This panel closes the front of a stainless machine cabinet and is also the back wall of an electrical box that is welded onto it.

- Datum: the cabinet's centreline and the floor.
- Frame: a sill from 100 to 180 mm high and a rail from 583.5 to 623.5 mm, both flush behind the panel. A table overhangs from 623.5 mm.
- Rounded corner covers end 623 mm to each side of the centreline.
- The box is 1,230 mm wide and 445 mm high, centred at 380 mm, with a weld all round.
- A plate of controls, 12 kg in all, stands on six press-in standoffs that need 7.1 mm holes, at 0 and ±530 mm across, 212 and 548 mm high.
- Two cable ways lead into the cabinet at ±250 mm, 280 mm high, with grommets for 50 mm holes.
- The outside is wiped down daily. Sixty are needed a year.

The frame and the box carry the loads here, so the panel can be plain sheet. I use 1.5 mm 304, which welds to a stainless frame and box. Each standoff carries only about 20 N.

The width is 1,242 mm. That leaves 2 mm to each corner cover, and 6 mm of sheet outside the box on each side for its weld. In height it runs from 128 to 620 mm, so it laps the sill by 52 mm and the rail by 36.5 mm and stops 3.5 mm short of the table.

Everything is flat, so the laser cuts the outline, the six standoff holes and the two 50 mm cable ways in one go. A press brake would add nothing, since the frame already stiffens the long edges. The outline's edges are broken by 0.3 mm on the belt grinder, because a hand meets them when the cabinet is wiped.

The part in FreeCAD (millimetres):

```python
"""Front panel."""

import FreeCAD as App
import Part
from FreeCAD import Vector


def both(size):
    return (-size, size)


def grid(xs, ys):
    """Every combination of the given coordinates."""
    return [(x, y) for x in xs for y in ys]


CABINET_W = 1400
CORNER_R = 65
SKIN = 1.5
EDGE_BREAK = 0.3  # on the cut edges that a hand meets
CORNER_X = CABINET_W / 2 - CORNER_R
COVER_LAP = 12
PANEL_Z = (128, 620)
BOX_Z = 380
STANDOFF_HOLE = 7.1
DEVICE_STUDS = grid((-530, 0, 530), both(168))
BOX_PORTS = [(x, BOX_Z - 100) for x in both(250)]  # cable ways into the cabinet
GROMMET_D = 40


def hole(shape, d, points, depth):
    return shape.cut([Part.makeCylinder(d / 2, depth, Vector(x, y, 0)) for x, y in points])


def slab(xs, ys, thickness, radius):
    box = Part.makeBox(xs[1] - xs[0], ys[1] - ys[0], thickness, Vector(xs[0], ys[0], 0))
    corners = [e for e in box.Edges if abs(e.CenterOfMass.z - thickness / 2) < 0.01]
    return box.makeFillet(radius, corners)


def break_plate(plate):
    """Every edge that both faces of a flat plate have so far."""
    rims = [e for e in plate.Edges if abs(e.CenterOfMass.z - SKIN / 2) > 0.01]
    return plate.makeChamfer(EDGE_BREAK, rims)


def panel(half):
    """A flat skin; y is the height above the floor."""
    return break_plate(slab(both(half - COVER_LAP - 2), PANEL_Z, SKIN, 2))


part = panel(CORNER_X)
part = hole(part, STANDOFF_HOLE, [(x, y + BOX_Z) for x, y in DEVICE_STUDS], SKIN)
part = hole(part, GROMMET_D + 10, BOX_PORTS, SKIN)

result = part
Part.show(result)
```
